Three motor leads run along the top of each quadcopter arm, right under the propeller. Design what holds them down and shields them from grit and blade strikes.

Measure along the arm from the aircraft's middle. The arm's top is flat, smooth and 15.5 mm wide; please don't ask for holes in it, since they would weaken it. The main plate ends at 55 mm and the leads' heat-shrink sleeve begins at 141 mm. The leads need a few millimetres at both ends to bend. They are 2.2 mm thick and lie side by side at 2.5 mm pitch. The propeller turns 21 mm above the arm. The owner must be able to take the piece off when he changes a bent arm. Loads are propeller wash and the odd knock, outdoors. We need 60,000 a year.

The section is the same from end to end, so I extrude it in PVC and cut it to 74.5 mm. No mould is needed. Placed from 61 mm, it ends at 135.5 mm and leaves about 6 mm at each end for the leads to bend.

Three leads at 2.5 mm pitch are 7.2 mm wide. The channel inside is 8.4 x 2.8 mm, 0.6 mm more than the leads on each side and in height, so they can be threaded through. Walls are 1 mm, and the whole stands 4.8 mm high, far below the propeller.

I close the section with a floor. An open channel would give tape only its two thin edges; the floor, with a small foot on each side, gives it 12 x 74.5 mm. Double-sided tape then holds the cover without holes and peels off when the arm is changed. The upper edges are bevelled 0.6 mm.

The part in CadQuery (millimetres):

```python
"""Wire cover."""

import cadquery as cq

COVER_L = 74.5
COVER_W = 10.4
COVER_H = 4.8
COVER_FOOT = 12
COVER_WALL = 1


def with_x_mirror(corners):
    return [*corners, *((-x, y) for x, y in reversed(corners))]


COVER_OUTSIDE = with_x_mirror([
    (COVER_FOOT / 2, 0),
    (COVER_FOOT / 2, COVER_WALL),
    (COVER_W / 2, COVER_WALL),
    (COVER_W / 2, COVER_H - 0.6),
    (COVER_W / 2 - 0.6, COVER_H),
])
COVER_INSIDE = with_x_mirror([
    (COVER_W / 2 - COVER_WALL, COVER_WALL),
    (COVER_W / 2 - COVER_WALL, COVER_H - COVER_WALL),
])

cover = (
    cq.Workplane("YZ")
    .polyline(COVER_OUTSIDE).close()
    .polyline(COVER_INSIDE).close()
    .extrude(COVER_L)
)

result = cover
```
